A grinding spindle runs in a matched pair of sealed angular-contact bearings inside a steel sleeve. The cap holds the bearings' outer rings in place at the upper end.

- Sleeve: bore 52, outside diameter 72, four M4 threads 9 deep on a 62 circle.
- The upper outer ring ends 2 below the sleeve's end face. The ring is 52 outside and 34.2 inside.
- Inside the cap turns a lock nut, 38 in diameter, which ends 5 above the sleeve's face.
- A 45 mm shaft coupling begins 14 above that face.
- The stone's thrust, up to 500 N, pushes the outer rings against the cap.
- The rings must be clamped firmly whatever the small differences in length.
- Grinding dust and vibration; the spindle turns at 4,000 rpm.
- 40 caps a year.

To clamp the rings for certain, the cap must touch them before it touches the sleeve. Its spigot is 2.3 long against a recess of 2, so the flange stays 0.3 clear and the screws' pull goes into the rings.

I turn it from C45 tube, which saves boring out the middle, and blacken it. The spigot is 51.9 in diameter and slides into the 52 bore. The 43 bore leaves 2.5 around the turning lock nut, and the spigot's face bears on the outer ring only.

The flange is 72 across, flush with the sleeve, and 5 thick. Four 4.5 holes on the 62 circle take M4 screws. The stone's thrust adds 500/4 = 125 N to each. With 4 mm screw heads the stack ends 0.3 + 5 + 4 = 9.3 above the sleeve, below the coupling at 14.

The part in CadQuery (millimetres):

```python
"""Bearing cap. Its spigot clamps the outer rings; its flange stays clear of the sleeve.
z = 0 is the flange's underside, 0.3 above the sleeve's end face."""

from math import sqrt
import cadquery as cq


def grid_of(x, ys):
    return [(s * x, y) for s in (-1, 1) for y in ys]


def bolt_square(pcd):
    half = pcd / 2 / sqrt(2)
    return grid_of(half, (-half, half))


CLEAR = {3: 3.4, 4: 4.5, 5: 5.5, 6: 6.6, 8: 9, 10: 11, 12: 13}
LEAD_IN = 0.5
STONE_Z = -40
BASE_Z = STONE_Z + 87
CAP_HOLES = bolt_square(62)
SPINDLE_BEARING_Z = BASE_Z + 8
SPINDLE_SPACER = 20
BEARING_TOP = SPINDLE_BEARING_Z + 30 + SPINDLE_SPACER
SLEEVE_TOP, CAP_GAP, CAP_T = BEARING_TOP + 2, 0.3, 5

foot = BEARING_TOP - SLEEVE_TOP - CAP_GAP
spigot = cq.Workplane("XY").circle(25.95).circle(21.5).extrude(foot)

result = (
    cq.Workplane("XY")
    .circle(36)
    .circle(21.5)
    .extrude(CAP_T)
    .union(spigot)
    .faces(">Z")
    .edges()
    .chamfer(LEAD_IN)
    .faces("<Z")
    .edges(cq.selectors.RadiusNthSelector(1))
    .chamfer(LEAD_IN)
    .faces(">Z")
    .workplane(origin=(0, 0, CAP_T))
    .pushPoints(CAP_HOLES)
    .hole(CLEAR[4])
)
```
